- Purpose: lock an arm's swivel straight, by sliding from a link into the tongue of the next block.
- All distances are from the swivel's axis, along the link.
- The link has a 6 mm guide bore from 15.5 to 41 mm. Its first 1.2 mm widen to 6.9 mm at the mouth, to let the O-ring in. The block's tongue ends at 14 mm and has a 6.3 mm hole.
- A thumb knob with an M3 thread moves the part. It sits at 36 mm when free and 31 mm when locked, in a slot 5 mm wide through the link's side, which runs from 28.5 to 38.5 mm.
- An O-ring, 4 × 1 mm, must keep the part where it is put and must never reach the knob's slot.
- Locked, the swivel carries 35 N·m.
- Dust and sweat; 1,800 a year.

Locked, the nose stands 4.5 mm inside the tongue, whose edge presses on it about 14 mm from the swivel. There 35 N·m becomes 2.5 kN, about 3 mm from firm support in the guide. That makes 8 N·m at the guide's mouth, and I estimate 650 MPa in the O-ring's groove, the weakest section. So the post is 42CrMo4, hardened to 45 HRC.

It is turned, tapped across for the knob while soft, then hardened and ground without centres to 5.93 mm. Chemical nickel, 10 µm thick, then protects it from sweat and brings it to 5.95 mm, to slide in the guide. It is baked at 200 °C straight after plating, as steel this hard can turn brittle from hydrogen. The tap is 6G, which leaves the thread room for the nickel.

The nose ends 21.5 mm from the knob's axis, which leaves 0.5 mm to the tongue when free. A 1 mm taper helps it find the hole.

The O-ring sits in a half-round groove 8.5 mm from the knob. There it stops just short of the slot when the post is free, and moves away from it when the post locks. The groove's floor is 4.4 mm across, which squeezes the ring 0.2 mm.

The part in build123d (millimetres):

```python
"""Limit post."""

import math
from functools import cache
from build123d import *

EYE = 14
POST_AT = 36
POST_GUIDE = 6
POST, POST_TAIL, POST_NOSE = POST_GUIDE - 0.05, 4.5, POST_AT - EYE - 0.5  # its diameter, and its ends from the knob
RING_AT, RING_GROOVE = 8.5, 1.6  # place and width of the half-round groove for its O-ring, as far from the tongue as the knob's slot allows
Y = Vector(0, 1, 0)
SIDE = Plane.XZ
CUT = Mode.SUBTRACT


def closed(arcs):
    """The face inside corners (one point each) and arcs (three points each), joined by lines."""
    edges = []
    for this, following in zip(arcs, arcs[1:] + arcs[:1]):
        if len(this) == 3:
            edges.append(Edge.make_three_point_arc(*this))
        if (following[0] - this[-1]).length > 1e-6:
            edges.append(Edge.make_line(this[-1], following[0]))
    face = Face(Wire(edges))
    return face if face.normal_at().Z > 0 else -face


def poly(points, radius=0):
    """A polygon with rounded corners; a third number gives a corner its own radius."""
    corners, arcs = [Vector(*p[:2]) for p in points], []
    for k, p in enumerate(corners):
        r = points[k][2] if len(points[k]) > 2 else radius
        a, b = (corners[k - 1] - p).normalized(), (corners[(k + 1) % len(corners)] - p).normalized()
        half = math.radians(a.get_angle(b)) / 2
        straight = not r or half > 1.57
        arcs.append([p] if straight else [p + a * (r / math.tan(half)), p + (a + b).normalized() * (r / math.sin(half) - r), p + b * (r / math.tan(half))])
    return closed(arcs)


def disc(centre, d):
    return Face(Wire.make_circle(d / 2, Plane((*centre, 0))))


def lathe(*profile, mode=Mode.ADD):
    """Revolves a half section of (diameter, z) about Z; a third number rounds a corner."""
    revolve(SIDE * poly([(d / 2, *rest) for d, *rest in profile]), Axis.Z, mode=mode)


def hollow(spots, way, *profile):
    """Round holes from spots along way; profile is (diameter, depth) from the mouth inward."""
    section = SIDE * poly([(0, 0), *[(d / 2, depth) for d, depth in profile], (0, profile[-1][1])])
    add([Plane(spot, z_dir=way) * Solid.revolve(section, 360, Axis.Z) for spot in spots], mode=CUT)


def drill(spots, way, d, depth):
    hollow(spots, way, (d, 0), (d, depth))


@cache
def make_limit_post():
    """Hardened; it slides into the tongue of a block and locks the swivel straight; an O-ring, squeezed 0.2, keeps it where it is put. Z is 0 at the knob's axis and points to the swivel."""
    with BuildPart() as post:
        lathe((0, -POST_TAIL), (5.2, -POST_TAIL), (POST, 0.4 - POST_TAIL), (POST, POST_NOSE - 1), (4.6, POST_NOSE), (0, POST_NOSE))
        revolve(SIDE * disc((POST_GUIDE / 2, RING_AT), RING_GROOVE), Axis.Z, mode=CUT)
        drill([(0, 3, 0)], -Y, 3, 6)
    return post.part


result = make_limit_post()
```
